The lid of a washing robot's control box keeps spray out and carries the water hose's swivel. 300 a year, in sun and spray, in full view.

Datum: the middle of the lid's top face; x forward, y left.
- Box: 466 × 296 mm outside. Its sealing lip, 442 × 272 mm, ends 6.1 mm below the datum; a ledge round it lies 17 mm below.
- Swivel at x 126: four M5 screws on a 58 mm circle, at 45 degrees to x. A snagged hose tips it with 68 N m, from any side.
- A stiffener, 22 mm deep, is bonded underneath and shares that load. The swivel's screws go into an aluminium ring, 72 mm across, that is glued under the lid and screwed to the stiffener.
- Battery gauge, 28 mm thread, at (182, -80); button, 19 mm, at (182, -116).
- Front edge: M4 clinch nuts (5.4 mm holes) at y ±75 and ±101. Rear edge: M3 clinch nuts (4.2 mm holes) at y ±83 and ±93. All are 8.5 mm below the datum.

At 300 a year a drawn lid can't pay for its tool, so this one is laser cut with all its holes and folded on four sides. Stainless 304 can be polished and needs no paint to chip.

The sheet is 1.21 mm. It would dish under 68 N m alone, but with the bonded stiffener it forms one face of a closed section, and the ring ties both faces together under the swivel.

The skirts are 16 mm deep. They end 1 mm above the box's ledge and hang 10 mm below the top of the sealing lip, so spray can't strike the seal directly. They stand flush with the box's walls, which lets hinges and latches lie flat across the joint. With a 1.3 mm inside radius the bend is over 2.5 mm below the top, so the clinch nuts, up to 7.9 mm across, sit on flat metal. The corners are welded and dressed.

The part in build123d (millimetres):

```python
"""Lid. The origin lies 180 mm below the brief's datum: the top face is at z = LID_Z."""

import math
from build123d import *

BOX_T, BOX_R = 1.21, 1.3
SEAM = 0.2  # at a corner, each skirt stops half of this short of the other's inner face
CLEAR = {3: 3.4, 4: 4.5, 5: 5.5, 6: 6.6, 10: 11}
CLINCH = {3: (4.2, 6.3, 1.5), 4: (5.4, 7.9, 2)}  # hole, body, height
BOX_L = 466
BOX_W = 296
LID_Z, SKIRT = 180, 16
HINGE_Y = 88
HINGE_Z = 161
HINGE_HOLES = 26
HINGE_UPPER = 10.5
KEEPER_Z = 171.5
KEEPER_HOLES = 10
GAUGE_AT, GAUGE_D = (182, -80), 28
BUTTON_AT, BUTTON_D = (182, -116), 19
SWIVEL_X = 126
FLANGE_PCD = 58
X, Y, Z = Vector(1, 0, 0), Vector(0, 1, 0), Vector(0, 0, 1)


def at(origin, axis=Z, across=None):
    """A place whose z points along axis, and whose x points along across."""
    axis = Vector(axis)
    return Location(Plane(origin, across or (Y if abs(axis.X) > 0.9 else X), axis))


def polar(radius, degrees):
    return radius * math.cos(math.radians(degrees)), radius * math.sin(math.radians(degrees))


def folded(plane, face, t, r):
    """The section of a bent sheet. face: the corners of one side; the metal lies to its left."""
    points = [Vector(*p) for p in face]
    ways = [(b - a).normalized() for a, b in zip(points, points[1:])]
    lefts = [Vector(-w.Y, w.X) for w in ways]
    back = [points[0] + lefts[0] * t, *(p + (a + b) * (t / (1 + a.dot(b))) for p, a, b in zip(points[1:], lefts, lefts[1:])), points[-1] + lefts[-1] * t]
    with BuildSketch(plane) as section:
        Polygon(*[(p.X, p.Y) for p in points + back[::-1]], align=None)
        for p, q, a, b in zip(points[1:], back[1:], ways, ways[1:]):
            outer, inner = (p, q) if a.cross(b).Z > 0 else (q, p)
            fillet(section.vertices().sort_by_distance(inner)[0], r)
            fillet(section.vertices().sort_by_distance(outer)[0], r + t)
    return section.sketch


BOX_BEND = BOX_T + BOX_R
HINGE_SCREWS = [side * HINGE_Y + j * HINGE_HOLES / 2 for side in (-1, 1) for j in (-1, 1)]
KEEPER_SCREWS = [side * HINGE_Y + j * KEEPER_HOLES / 2 for side in (-1, 1) for j in (-1, 1)]
FLANGE_HOLES, PAN_HOLES = [[polar(FLANGE_PCD / 2, first + 90 * k) for k in range(4)] for first in (45, 0)]

low = LID_Z - SKIRT
with BuildPart() as lid:
    for plane, across, along in ((Plane.YZ, BOX_W / 2, BOX_L / 2), (Plane.XZ, BOX_L / 2, BOX_W / 2)):
        extrude(folded(plane, [(across, low), (across, LID_Z), (-across, LID_Z), (-across, low)], BOX_T, BOX_R), along - BOX_BEND, both=True)
        with BuildSketch(plane):  # the skirts run on to the corners, which are welded and dressed; drawn as folded
            with Locations((across - BOX_T / 2, low), (BOX_T / 2 - across, low)):
                Rectangle(BOX_T, SKIRT - BOX_BEND, align=(Align.CENTER, Align.MIN))
        extrude(amount=along - BOX_T - SEAM / 2, both=True)
    for (x, y), d in [(GAUGE_AT, GAUGE_D + 0.3), (BUTTON_AT, BUTTON_D + 0.3), *[((SWIVEL_X + x, y), CLEAR[5]) for x, y in FLANGE_HOLES]]:
        with Locations((x, y, LID_Z)):
            Cylinder(d / 2, 4 * BOX_T, mode=Mode.SUBTRACT)
    with Locations(*[at((BOX_L / 2, y, HINGE_Z + HINGE_UPPER), X) for y in HINGE_SCREWS]):
        Cylinder(CLINCH[4][0] / 2, 4 * BOX_T, mode=Mode.SUBTRACT)
    with Locations(*[at((-BOX_L / 2, y, KEEPER_Z), X) for y in KEEPER_SCREWS]):
        Cylinder(CLINCH[3][0] / 2, 4 * BOX_T, mode=Mode.SUBTRACT)

result = lid.part
```
